We need the ring that holds a motor's shaft seal and stops its front bearing from moving forward. Take the motor's mounting face as z = 0, rearward positive.

The ring seats in the flange at z = 3.3. A 42 mm bore runs rearward from there. The bearing's face is at z = 6.5, with a 0.3 mm shim ahead of it. The seal is 20 × 35 × 5 mm. The pinion's hub, 30 mm across, turns inside the ring and ends at z = 0.

Six M3 cap screws stand on a 48 mm circle. Four enter blind threads in the flange. The other two, opposed, are 20 mm long and enter a threaded plate from z = 18.5 to 21.5; the rotor turns at z = 22.5. Nothing may stand ahead of the spigot's face at z = −3.

Axial load is 250 N forward. Gear grease and wood dust reach the front, and the joint must be tight to IP55. Yearly need: 3,000.

Seal bore and nose must share one axis, so I turn both in one chucking from 6061 bar, then mill the outline and screw seats.

The nose is 41.94 mm across, enters the flange's 42 mm bore and ends at z = 6.2, where it presses on the shim. An O-ring groove round it seals the joint, except at the two long screws: their holes lie outside the O-ring and lead through the flange into the motor. For IP55, bed these two in thread sealant that fills the gap round their shanks in the flange; sealant under the heads alone would leave the way in between ring and flange open. The seal sits in a 35 mm bore against a 1.2 mm shoulder, whose 32 mm hole leaves 1 mm round the turning hub.

The outline follows the screws in six lobes, which keeps a wall of 1.1 mm outside the heads. The front is hollowed 3.4 mm deep, so the 3 mm heads sit below the face. The two long screws are sunk 4.2 mm instead. That puts their tips at z = 21.5, flush with the plate's back and clear of the rotor.

The part in OpenSCAD (millimetres):

```openscad
// Cup ring.

$fn = 96;
eps = 0.01;

LEAD_IN = 0.5;
CLEAR = 3.4;  // clearance holes
PILOT_PLAY = 0.06;
RING_CORE = 22.7;
LOBES = 6;
LOBE_AT = 23.3;
LOBE_R = 4.9;
LOBE_BLEND = 5;
RING_FACE = -2.7;
RING_T = 6;
RING_SCREW_R = 24;
RING_SEAT = RING_FACE + RING_T;
// the face is hollow between a lobed wall and a rim round the seal
RING_WALL = 1.1;
RING_RIM_D = 37.6;
RING_CBORE_D = 6;
RING_CBORE = 3.4;
LONG_CBORE = 4.2;
NOSE_GROOVE = 4.6;
NOSE_GROOVE_W = 1.5;
NOSE_GROOVE_D = 40.45;
RING_RECESS_Z = -0.3;
RING_HOLE = 32;
SEAL = [20, 35, 5];  // bore, outside, width
SEAL_Z = 0.9;
FRONT_BEARING = [20, 42, 12, 27];  // 6004: bore, outside, width, inner ring
FRONT_BEARING_Z = 6.5;
SHIM_T = 0.3;

RING_SCREWS = [for (k = [0 : LOBES - 1]) (k + 0.5) * 360 / LOBES];  // angles
LONG_RING_SCREWS = [for (k = [1 : 3 : LOBES - 1]) RING_SCREWS[k]];

nose = (FRONT_BEARING[1] - PILOT_PLAY) / 2;
end = FRONT_BEARING_Z - SHIM_T;
seat = SEAL[1] / 2;
root = NOSE_GROOVE_D / 2;
g0 = NOSE_GROOVE - NOSE_GROOVE_W / 2;
g1 = NOSE_GROOVE + NOSE_GROOVE_W / 2;

// Extrudes a sketch from z0 to z1.
module prism(z0, z1) {
    translate([0, 0, z0])
        linear_extrude(z1 - z0)
            children();
}

module lobed(grow = 0) {
    blend = max(LOBE_BLEND - grow, 1);
    offset(r = -blend) offset(delta = blend) {
        circle(RING_CORE + grow);
        for (k = [0 : LOBES - 1])
            rotate((k + 0.5) * 360 / LOBES)
                translate([LOBE_AT, 0])
                    circle(LOBE_R + grow);
    }
}

module nose_body() {
    rotate_extrude()
        polygon([
            [0, RING_SEAT - eps], [nose, RING_SEAT - eps],
            [nose, g0], [root, g0], [root, g1], [nose, g1],
            [nose, end - LEAD_IN], [nose - LEAD_IN, end], [0, end]
        ]);
}

module bore() {
    rotate_extrude()
        polygon([
            [0, RING_FACE - eps], [RING_HOLE / 2, RING_FACE - eps],
            [RING_HOLE / 2, SEAL_Z], [seat, SEAL_Z],
            [seat, end - LEAD_IN], [seat + LEAD_IN + eps, end + eps], [0, end + eps]
        ]);
}

module at_screws(angles) {
    for (a = angles)
        rotate(a)
            translate([RING_SCREW_R, 0, RING_FACE - eps])
                children();
}

difference() {
    union() {
        difference() {
            union() {
                prism(RING_FACE, RING_SEAT) lobed();
                nose_body();
            }
            // hollow face, its floor seats the short screws' heads
            prism(RING_FACE - eps, RING_FACE + RING_CBORE) lobed(-RING_WALL);
        }
        // rim round the seal
        prism(RING_RECESS_Z, RING_SEAT) circle(d = RING_RIM_D);
    }
    bore();
    at_screws(RING_SCREWS) cylinder(d = CLEAR, h = RING_T + 2 * eps);
    at_screws(LONG_RING_SCREWS) cylinder(d = RING_CBORE_D, h = LONG_CBORE + eps);
}
```
